Each panel of our drone's V-tail comes off for transport. The piece wanted closes the panel's root and plugs into a socket on the fuselage. Datum: s outwards from the V's apex, y aft, z from the panel's mid plane.

The socket is a trough from s = 20 (floor) to 32 (rim). Inside it is ±9.85 mm high at the floor and ±10 at the rim, with a round nose at y = 733, straight flanks from y = 772 and an open rear. An M3 screw enters from below at s = 26, y = 826.

The panel's root is 19 mm thick at s = 32. Its spigot, 14 mm thick, runs from y = 736 to 816 and in to s = 21.6. A 6 mm sleeve comes through to s = 20 at y = 774. At y = 806 sits a connector, 8 × 3 mm, with a flange of 11 × 6 × 0.8 mm flush at s = 20.

The panel's 15 N of air load twists the joint with 0.7 N m. Outdoor use, full sun; 4,000 a year, half of them for each side.

Sun and 4,000 a year point to injection-moulded ASA. The cap is a shallow cup with 1.6 mm walls and floor (the wall thins to 1.3 mm on either side of the nose's tip), open towards the panel, so it leaves the tool in one pull; the cross hole for the insert is drilled afterwards.

Its outside follows the socket with about 0.2 mm of play and ends at y = 836. It grows from ±9.65 mm at the floor to ±9.8 at the rim, which serves as draft and as a lead-in. The flanks bear on the socket's lips over their length and so take the twist.

The screw needs more depth than the wall has. A boss at y = 829 makes the wall 4 mm thick there, enough for an M3 × 4 insert in a 4 mm hole. There is one boss above and one below, so the same moulding fits left and right, with the insert in whichever faces down. The floor has a 6.2 mm hole for the sleeve, and a stepped window that seats the connector's flange.

The part in CadQuery (millimetres):

```python
"""Tail root cap. Glued on a panel's root; it plugs into the socket. It serves either side."""

import math
import cadquery as cq

GLUE = 0.1  # bond line
WALL = 1.6
DRAFT = 1
INSERT_D, INSERT_L = 4, 4
RIB_WEB = WALL
SOCKET_FLOOR = 20
TAIL_ROOT = 32
CAP_NOSE = 733
CAP_SHOULDER = 772
CAP_END = 836
CAP_HALF = 9.8
TAIL_JOINER_Y = 774
TAIL_SLEEVE = (6, 4.1)
SERVO_PLUG = (10, 8, 3)
TAIL_PLUG_Y, TAIL_FLANGE = 806, (0.8, 11, 6)
TAIL_SCREW_S = 26
TAIL_SCREW_Y = 826


def spline(points):
    return cq.Edge.makeSpline(points, parameters=list(range(len(points))))


def block(x0, x1, y0, y1, z0, z1):
    return cq.Workplane("XY").box(x1 - x0, y1 - y0, z1 - z0, centered=False).translate((x0, y0, z0))


def bullet(s, grow, end):
    """The outline of the tail's root cap at a place along the span, grown by some amount, back to y = end."""
    half, length = CAP_HALF + grow, CAP_SHOULDER - CAP_NOSE + grow
    nose = spline([cq.Vector(s, CAP_SHOULDER - length * math.cos(a) ** 0.9, half * math.sin(a)) for a in (k * math.pi / 16 * 0.9999 for k in range(-8, 9))])
    corners = [nose.endPoint(), cq.Vector(s, end, half), cq.Vector(s, end, -half), nose.startPoint()]
    return cq.Wire.assembleEdges([nose, *(cq.Edge.makeLine(p, q) for p, q in zip(corners, corners[1:]))])


def bullet_body(s0, grow0, s1, grow1, end, lean=0.0):
    return cq.Workplane(obj=cq.Solid.makeLoft([bullet(s0, grow0, end - lean), bullet(s1, grow1, end)], True))


def tail_window(s0, s1, size=SERVO_PLUG):
    """For a connector's body, or for its flange."""
    half_w, half_h = size[1] / 2 + GLUE, size[2] / 2 + GLUE
    return block(s0, s1, TAIL_PLUG_Y - half_w, TAIL_PLUG_Y + half_w, -half_h, half_h)


def cap_skin():
    return bullet_body(SOCKET_FLOOR, -0.15, TAIL_ROOT, 0, CAP_END, 0.15).cut(tail_window(SOCKET_FLOOR - 1, SOCKET_FLOOR + TAIL_FLANGE[0], TAIL_FLANGE))


def screw_boss(up):
    """A block that has its size beyond the root and widens by the draft towards the floor."""
    depth = TAIL_ROOT + 2 - SOCKET_FLOOR
    grow = depth * math.tan(math.radians(DRAFT))
    return (
        cq.Workplane("YZ", origin=(TAIL_ROOT + 2, TAIL_SCREW_Y + 3, up * CAP_HALF))
        .rect(15, 2 * INSERT_L)
        .workplane(offset=-depth)
        .rect(15 + 2 * grow, 2 * INSERT_L + 2 * grow)
        .loft(ruled=True)
    )


def cap_hollows():
    room = bullet_body(SOCKET_FLOOR + RIB_WEB, -WALL - 0.15, TAIL_ROOT + 1, -WALL, CAP_END - WALL, 0.15)
    for up in (1, -1):
        room = room.cut(screw_boss(up), clean=False)
    sleeve = cq.Workplane("YZ", origin=(SOCKET_FLOOR, TAIL_JOINER_Y, 0)).circle((TAIL_SLEEVE[0] + 0.2) / 2).extrude(3)
    return [room, sleeve, tail_window(SOCKET_FLOOR + TAIL_FLANGE[0], SOCKET_FLOOR + 3)]


def tail_screw_hole(d):
    return cq.Workplane("XY", origin=(TAIL_SCREW_S, TAIL_SCREW_Y, -20)).circle(d / 2).extrude(40)


cap = cap_skin()
for body in [*cap_hollows(), tail_screw_hole(INSERT_D)]:
    cap = cap.cut(body, clean=False)

result = cap
```
